A tilting rotary table for small mills needs a scale, 1,000 a year, from which the user reads the head's angle between 0 and 90° among coolant and chips. It lies on the fixed foot, on a seat that curves at 36 mm radius about the tilt axis from straight up to nearly straight ahead, runs on flat at both ends, and reaches 13 mm out from the head's side; M3 threads for pan-head screws lie 4.5 mm beyond each end of the curve and 7 mm from the head's side. The head carries a pointer that sweeps 37.3 mm from the axis, with a tip 0.6 mm wide that ends 7 mm from the head's side.

The pointer passes 1.3 mm above the seat, so the scale is a strip 0.8 mm thick and leaves 0.5 mm of air. Aluminium 5052 does not rust in coolant and bends easily to this radius. The strip is laser cut flat, marked and bent.

Lines stand every 2°, which is 36.8 × 0.035 = 1.3 mm apart. Single degrees would be 0.64 mm apart, hardly more than the width of the pointer's tip. Every tenth degree has a 5 mm line, the others 3 mm. All start 5.5 mm from the edge next to the head, at the pointer's tip, and run outward; the long ones end 0.5 mm short of the outer edge. Lines that started at the inner edge would end 6.5 and 4.5 mm from the head's side, and the pointer, which reaches 7 mm, would hide the one it stands on.

Without figures, the user would have to count the long lines to tell one ten from the next. So these are marked from 0 (straight ahead) to 90 (straight up), beside their outer ends. The figures are 2 mm high, which leaves 0.25 mm above and below them in the 2.5 mm beyond the short lines. Their feet point away from the head, and their strokes are as wide as the lines. Lines and figures are 0.3 mm deep, which leaves 0.5 mm of metal.

At 11 mm wide, the strip stays 1.5 mm clear of the moving head. Its ends are straight for 12 and 9 mm, so the screw heads sit flat, outside the pointer's travel.

The part in CadQuery (millimetres):

```python
"""Tilt scale, where it sits on the foot: X points ahead and Z up.

The tilt axis runs along Y, 19 mm above the origin; the head's side is at y = -50.5.
"""

import math

import cadquery as cq

DRAFT = 1.5
CLEAR = {3: 3.4, 4: 4.5, 6: 6.6}
PIVOT_Z = 19
SCALE_R, SCALE_T, SCALE_W, SCALE_Y, SCALE_TOP, SCALE_TAIL = 36, 0.8, 11, -57.5, 12, 9
SCALE_SCREW, SCALE_STEP, SCALE_TICKS, SCALE_LINE = 4.5, 2, (5, 3), (0.2, 0.3)
# Each figure from 0 to 9 is a run of straight strokes between six corners
CORNERS = {"a": (-0.35, 0.9), "b": (0.35, 0.9),
           "c": (-0.35, 0), "d": (0.35, 0),
           "e": (-0.35, -0.9), "f": (0.35, -0.9)}
FIGURES = ("abfea", "cbf", "abdef", "abcdfe", "acdbf",
           "bacdfe", "baefdc", "abe", "cabdcefd", "dcabfe")
PIVOT = ((0, SCALE_Y, PIVOT_Z), (0, SCALE_Y + 1, PIVOT_Z))


def polar(radius, angle, tail=0):
    """Point at an angle about the pivot, moved back along the tangent by tail."""
    a = math.radians(angle)
    return (radius * math.cos(a) + tail * math.sin(a),
            radius * math.sin(a) - tail * math.cos(a))


outer = SCALE_R + SCALE_T
middle = (90 + DRAFT) / 2

scale = (
    cq.Workplane("XZ", origin=PIVOT[0])
    .moveTo(-SCALE_TOP, SCALE_R)
    .lineTo(0, SCALE_R)
    .threePointArc(polar(SCALE_R, middle), polar(SCALE_R, DRAFT))
    .lineTo(*polar(SCALE_R, DRAFT, SCALE_TAIL))
    .lineTo(*polar(outer, DRAFT, SCALE_TAIL))
    .lineTo(*polar(outer, DRAFT))
    .threePointArc(polar(outer, middle), (0, outer))
    .lineTo(-SCALE_TOP, outer)
    .close()
    .extrude(SCALE_W / 2, both=True)
)

for x, angle in ((-SCALE_SCREW, 0), (SCALE_SCREW, 90 - DRAFT)):
    hole = (
        cq.Workplane("XY", origin=(x, SCALE_Y, PIVOT_Z + SCALE_R))
        .circle(CLEAR[3] / 2)
        .extrude(2 * SCALE_T, both=True)
    )
    scale = scale.cut(hole.rotate(*PIVOT, angle))

# The pointer's tip passes over the strip's middle; the lines run outward from there
for a in range(0, 91, SCALE_STEP):
    length = SCALE_TICKS[0] if a % 10 == 0 else SCALE_TICKS[1]
    tick = (
        cq.Workplane("XY")
        .box(SCALE_LINE[0], length, 2 * SCALE_LINE[1])
        .translate((0, SCALE_Y - length / 2, PIVOT_Z + outer))
    )
    scale = scale.cut(tick.rotate(*PIVOT, a))

# Figures beside the long lines, from 90 straight up to 0 straight ahead
figure_y = SCALE_Y - (SCALE_W / 2 + SCALE_TICKS[1]) / 2
for a in range(0, 91, 10):
    for k, digit in enumerate(str(90 - a), 1):
        angle = a + k * SCALE_STEP
        turn = min(angle, 90 - DRAFT)  # the 0 straight ahead lies on the flat end
        shift = math.radians(angle - turn) * outer
        path = FIGURES[int(digit)]
        for start, end in zip(path, path[1:]):
            (x0, y0), (x1, y1) = CORNERS[start], CORNERS[end]
            stroke = (
                cq.Workplane("XY")
                .box(math.hypot(x1 - x0, y1 - y0) + SCALE_LINE[0], SCALE_LINE[0], 2 * SCALE_LINE[1])
                .rotate((0, 0, 0), (0, 0, 1), math.degrees(math.atan2(y1 - y0, x1 - x0)))
                .translate((shift + (x0 + x1) / 2, figure_y + (y0 + y1) / 2, PIVOT_Z + outer))
            )
            scale = scale.cut(stroke.rotate(*PIVOT, turn))

result = scale
```
